Users of a bench dispenser screw their fixtures to this work table, which travels fore and aft with up to 10 kg on it. From the table's middle, it rests on two rails of a saddle at x 72 to 84 on either side, each 92 mm long in y, with M4 threads at x ±78, y ±39, a 5 mm dowel at x -78, y 0 and a 5 mm diamond pin at x 78, y 0. A fixed lid lies 3 mm below those seats between the rails, and the needle at its lowest comes to 14.5 mm above them. Fixtures need a regular pattern of M3 threads over at least 140 x 90 mm, and the middle may sag 0.02 mm. We make 300 a year.

The needle leaves 14.5 mm above the seats, and a 10 mm plate keeps 4.5 mm of that free. With 98 N in the middle of the 156 mm span, it sags 98 x 156³ / (48 x 69,000 x 10,667) = 0.01 mm. At 6 mm thick it would sag nearly 0.05.

The plate is 180 x 128 mm, milled from 6061-T6 in two set-ups and anodised. Twenty M3 threads on a 37 x 34 mm grid cover 148 x 102 mm. They go right through, so glue and chips can be pushed out once the table is off. A fixture screw must end inside the plate, since four threads stand over the saddle's rails and the lid is 3 mm below.

The four M4 heads are sunk 4.5 mm, which leaves the top clear for flat fixtures. Reamed holes for the dowel and the diamond pin bring the table back to its taught position.

The model, in FreeCAD:

```python
"""Table."""

import FreeCAD as App
import Part
from FreeCAD import Vector

CLEAR = {3: 3.4, 4: 4.5, 5: 5.5, 6: 6.6, 8: 9}
COUNTERBORE = {3: 6, 4: 8, 5: 10, 6: 11}
DOWEL = 5
LEAD_IN = 0.3
TABLE_SIZE = (180, 128, 10)
TABLE_SCREWS, TABLE_GRID = (156, 78), (37, 34)


def both(half):
    return -half, half


def tapped_through(x, y, m, depth):
    return Part.makeCylinder(m / 2, depth, Vector(x, y, 0))


def reamed(x, y, d, depth):
    """A hole for a dowel or a pilot, with its lead-in."""
    lead_in = Part.makeCone(d / 2 + LEAD_IN, d / 2, LEAD_IN, Vector(x, y, 0))
    return lead_in.fuse(Part.makeCylinder(d / 2, depth - LEAD_IN, Vector(x, y, LEAD_IN)))


def counterbored(x, y, m, sink, depth):
    shank = Part.makeCylinder(CLEAR[m] / 2, depth - sink, Vector(x, y, 0))
    return shank.fuse(Part.makeCylinder(COUNTERBORE[m] / 2, sink, Vector(x, y, depth - sink)))


TABLE_DOWELS = [(x, 0) for x in both(TABLE_SCREWS[0] / 2)]

wide, deep, thick = TABLE_SIZE
table = Part.makeBox(wide, deep, thick, Vector(-wide / 2, -deep / 2, 0))
table = table.makeFillet(2, [e for e in table.Edges if e.BoundBox.ZLength > thick / 2])

holes = [counterbored(x, y, 4, 4.5, thick) for x in both(TABLE_SCREWS[0] / 2) for y in both(TABLE_SCREWS[1] / 2)]
holes += [reamed(x, y, DOWEL, thick) for x, y in TABLE_DOWELS]
holes += [tapped_through((i - 2) * TABLE_GRID[0], (j - 1.5) * TABLE_GRID[1], 3, thick) for i in range(5) for j in range(4)]

result = table.cut(holes)
Part.show(result)
```
